The breaker's trip unit lives on the current it watches. A small current transformer round each pole's 60 x 20 mm conductor supplies it, and we need the magnetic core: three a breaker, 9,000 a year.

The 8000-turn winding goes round the core. Core and winding together fill a rectangular ring, 83.2 x 45.2 mm outside, 64.8 x 24.8 mm inside and 12 mm deep. Leave the winding at least 3 mm on every side of the core.

At 2000 A, 50 Hz, the winding gives 2000/8000 = 0.25 A, and the trip unit holds its supply at 24 V. The winding's own voltage drop comes on top of that. In an 80 kA fault the same ratio would send 10 A into the electronics, so the core should saturate above rated current. It doesn't have to measure; a separate air-cored coil does that. The finished transformer is sealed in resin.

This core is a power supply, so it needs just enough iron for 24 V and the winding's drop. I wind it from grain-oriented strip and set it in resin. The flux then follows the rolling direction all the way round, with no joint to cross.

- **Section:** 3.2 mm of build in strip 6 mm wide, 19.2 mm². At about 1.8 T it supports 4.44 x 50 x 8000 x 1.8 x 19.2·10⁻⁶ = 61 V. That covers the 24 V and leaves 37 V for the winding's drop. Beyond it the core saturates and limits what a fault can deliver.
- **Winding's drop:** 8000 turns in this room take 0.224 mm wire, 28 mm a turn: 224 m, or 99 ohms cold and 130 at 100 °C. At 0.25 A that drops 33 V, so the core needs 57 V, 4 V less than it supports, and even when hot it saturates only above 2000 A. A core of 12 mm² would leave room for 0.25 mm wire, which drops 24 V, but it would support only 38 of the 48 V needed then, and saturate from about 1200 A. The margin is narrow. This is to be tested with the winding on.
- **Outline:** 77.2 x 39.2 mm outside and 70.8 x 32.8 mm inside, a flat ring that follows the conductor. It leaves the winding at least 3 mm all round.
- **Corners:** 6 mm radius inside and 9.2 mm outside, so the build stays 3.2 mm and the strip isn't kinked.

CAD program (OpenSCAD, mm):

```openscad
// Transformer core. It only feeds the trip unit, and is slim so that it saturates in a fault.

$fn = 96;

core_span = [4.5, 10.5];

module rect(u0, u1, v0, v1, r = 0) {
    offset(r = r)
        offset(delta = -r)
            translate([u0, v0])
                square([u1 - u0, v1 - v0]);
}

module core() {
    translate([0, core_span[1], 0])
        rotate([90, 0, 0])
            linear_extrude(height = core_span[1] - core_span[0])
                difference() {
                    rect(-38.6, 38.6, -19.6, 19.6, 9.2);
                    rect(-35.4, 35.4, -16.4, 16.4, 6);
                }
}

core();
```
